Two drives in a robot's wrist each turn a corner through mitre gears, and a short shaft takes the motion on to a toothed belt. One shaft has to serve both places. Distances run from the gears' common apex.

- Mitre gear: 15 mm bore from 19 to 43 mm, with a flat 1 mm deep that ends at 41 mm; its hub runs in a bearing of its own. Gear thrust is away from the apex.
- Lip seal: 40 × 52 × 7 mm, from 76 to 83 mm. Oil lies on the gear's side.
- Ball bearing: 35 × 62 × 14 mm, from 84 to 98 mm.
- Belt pulley: 14.97 mm bore, shrunk on, 19 mm wide, 5 × 5 × 16 mm key. It sits from 122 to 141 mm in one drive and from 102 to 121 mm in the other.
- Peak torque 21 N m with about 1.05 kN of belt pull; 3,000 rpm.
- 4,000 a year.

Both drives differ only in where the pulley sits, so I cut two keyseats in line and use one shaft for both. It is turned from C45, 123 mm long.

The gear is shrunk onto a ground seat of 15.03 mm, and a flat takes the torque. It bears against a 24 mm shoulder, which takes its thrust. A groove in front of the shoulder lets the grinding wheel run out.

A cone then leads up to 40 mm for the seal. That track is 11.8 mm long, hardened and ground, because it runs at 3,000 rpm. Its end is also the shoulder for the bearing on its 35 mm seat. This bearing needs a shoulder of about 39.6 mm to reach past its own rounded edge. A 1 mm chamfer on the track would leave a face of only 38 mm, so the chamfer is 0.2 mm, which leaves 39.6 mm. That is too small to lead the seal's lip onto the track, so the seal goes on over a mounting sleeve.

Outside the bearing the shaft drops to 15 mm for the pulley. This end is the weakest. With the pulley in its outer position, 1.05 kN acts 32.5 mm away and gives about 103 MPa in bending, or 117 MPa with the torque, before the notch of the step. The empty keyseat just beyond it is a second notch. C45 yields above 300 MPa, but the shaft turns under the belt's pull, so the bending reverses at each turn and fatigue decides. Turned C45 bears about 240 MPa of that without end.

A sharp corner at the step would about double the 103 MPa to 206 MPa and leave a margin of under 1.2, so that corner has a radius of 3 mm. It ends at 101 mm, clear of the pulley at 102 mm, and brings the peak down to about 150 MPa. The empty keyseat then decides: 27 mm from the belt, the full section has 86 MPa in bending, and the keyseat about doubles that to 171 MPa, a margin of 1.4.

CAD program (OpenSCAD, mm):

```openscad
// Cross shaft.

$fn = 96;
eps = 0.01;

// Bearings: bore, outside diameter, width
BEARING_6007 = [35, 62, 14];
BEARING_6205 = [25, 52, 15];
SHRUNK = 0.03;
BEARING_FIT = 0.011;
TRACK_EDGE = 0.2;  // a larger chamfer would leave the bearing too low a shoulder
STEP_R = 3;  // eases the notch where the shaft drops to the pulley's seat

// A bearing's shaft, k5.
function journal(bearing) = bearing[0] + BEARING_FIT;

// DIN 6885: the key's width and how deep it sits in the shaft
KEY_WIDTH = 5;
KEY_SUNK = 3;

COVER_Y = -98;
BEVEL_FRONT = 19;
BEVEL_BACK = 28;
SHAFT_D = 15;
FLAT = 1;
INNER_PLANE = 100;
OUTER_PLANE = 120;
CROSS_BEARING = -COVER_Y - 14;
CROSS_SEAL_D = 40;
PULLEY_WIDTH = 19;
PULLEY_FLANGE = 2;
PULLEY_KEY = 16;

HUB_15 = BEVEL_BACK + BEARING_6205[2] - BEVEL_FRONT;

function under_pulley(start) =
    [start + (PULLEY_WIDTH - PULLEY_KEY) / 2, start + (PULLEY_WIDTH + PULLEY_KEY) / 2];

KEYSEATS = [for (plane = [OUTER_PLANE, INNER_PLANE]) under_pulley(plane + PULLEY_FLANGE)];
CROSS_END = OUTER_PLANE + PULLEY_FLANGE + PULLEY_WIDTH + 1;
CROSS_SEAT_R = journal(BEARING_6007) / 2;
CROSS_SHOULDER = BEVEL_FRONT + HUB_15;
RELIEF = [14.4, 2];  // the grinding wheel's run-out

// Radius, height
CROSS_PROFILE = [
    [0, BEVEL_FRONT],
    [SHAFT_D / 2 - 0.5, BEVEL_FRONT],
    [(SHAFT_D + SHRUNK) / 2, BEVEL_FRONT + 0.5],
    [(SHAFT_D + SHRUNK) / 2, CROSS_SHOULDER - RELIEF[1]],
    [RELIEF[0] / 2, CROSS_SHOULDER - RELIEF[1]],
    [RELIEF[0] / 2, CROSS_SHOULDER],
    [12, CROSS_SHOULDER],
    [12, CROSS_BEARING - 20],
    [CROSS_SEAL_D / 2, CROSS_BEARING - 12],
    [CROSS_SEAL_D / 2, CROSS_BEARING - TRACK_EDGE],
    [CROSS_SEAL_D / 2 - TRACK_EDGE, CROSS_BEARING],
    [CROSS_SEAT_R, CROSS_BEARING],
    [CROSS_SEAT_R, -COVER_Y - 1],
    [CROSS_SEAT_R - 1, -COVER_Y],
    for (a = [270:-5:180])
        [SHAFT_D / 2 + STEP_R + STEP_R * cos(a), -COVER_Y + STEP_R + STEP_R * sin(a)],
    [SHAFT_D / 2, CROSS_END - 0.5],
    [SHAFT_D / 2 - 0.5, CROSS_END],
    [0, CROSS_END]
];

module keyseat(d, low, high) {
    translate([d / 2 - KEY_SUNK, 0, 0])
        rotate([90, 0, 90])
            linear_extrude(d)
                hull()
                    for (z = [low + KEY_WIDTH / 2, high - KEY_WIDTH / 2])
                        translate([0, z]) circle(d = KEY_WIDTH);
}

// Opens the shaft's lower end and stops at high.
module flat(d, low, high) {
    translate([d / 2 - FLAT, -d / 2, high])
        mirror([0, 0, 1])
            cube([d, d, high - low + eps]);
}

difference() {
    rotate_extrude() polygon(CROSS_PROFILE);
    flat(SHAFT_D, BEVEL_FRONT, CROSS_SHOULDER - RELIEF[1]);
    for (span = KEYSEATS)
        keyseat(SHAFT_D, span[0], span[1]);
}
```
